- Threaded filling opening on the tank of a spraying drone.
- Datum: the tank's outer skin at the neck; z away from the tank.
- Tank: rotomoulded HDPE with a 3 mm wall. It offers a flat round seat 95 mm wide, with a 65 mm hole in its middle.
- Cap: female thread 70 × 3 mm, from z = 5 to 19. Its 2 mm flat gasket (58 to 70 mm wide) has its free face at z = 21.5 when the cap is home, and its skirt ends at z = 4.
- Must let in a 50 mm filling hose.
- The joint to the tank has to stay tight for life, against farm chemicals and slopping liquid.
- We need 600 a year.

A rotomoulded thread would be too coarse to seal a gasket, so the neck is a piece of its own. A joint that stays tight for life in HDPE means welding, and only HDPE welds well to HDPE. I turn it from that and spin it on to the tank; being round, it suits both steps, and 600 a year needs no mould.

A pilot of 64.9 mm enters the 65 mm hole through the full 3 mm of wall and keeps the neck centred while it spins. The weld is made under a flange 84 mm wide and 3 mm thick, which stays 1 mm below the cap's skirt.

The neck is 21.8 mm long, so the closed cap presses its gasket by 0.3 mm. The thread runs out in a groove 65.5 mm in diameter, next to the flange.

The bore is 59 mm. A 50 mm hose passes with room for air to escape, and 3.2 mm of wall remains under the groove.

The model, in CadQuery:

```python
"""Filler neck."""

import cadquery as cq

LEAD_IN = 0.5
TANK_WALL = 3
NECK_SEAT = -26
NECK_FLANGE_D = 84
NECK_D, NECK_PITCH, NECK_END, NECK_BORE, NECK_PILOT = 70, 3, -4.2, 59, 65
WELD_FLANGE = 3
WELD_PLAY = 0.1


def turned(profile):
    """A round piece, from the (diameter, z) corners of its half section."""
    return (
        cq.Workplane("XZ")
        .polyline([(d / 2, z) for d, z in profile])
        .close()
        .revolve(360, (0, 0, 0), (0, 1, 0))
    )


NECK = (NECK_D, NECK_PITCH, NECK_END - NECK_SEAT, NECK_FLANGE_D, NECK_PILOT, NECK_BORE)


def thread_relief(d, pitch):
    """Diameter and ends of the groove in which a fitting's thread runs out."""
    return d - 1.5 * pitch, (WELD_FLANGE, WELD_FLANGE + 1.5 * pitch)


def weld_fitting(d, pitch, length, flange, pilot, way):
    """A threaded stub that is spin-welded on the tank; z = 0 is the tank's skin."""
    relief, (foot, top) = thread_relief(d, pitch)
    return turned([
        (way, -TANK_WALL),
        (pilot - WELD_PLAY - 2 * LEAD_IN, -TANK_WALL),
        (pilot - WELD_PLAY, LEAD_IN - TANK_WALL),
        (pilot - WELD_PLAY, 0),
        (flange, 0),
        (flange, foot),
        (relief, foot),
        (relief, top),
        (d, top),
        (d, length - 1),
        (d - 2, length),
        (way, length),
    ])


result = weld_fitting(*NECK)
```
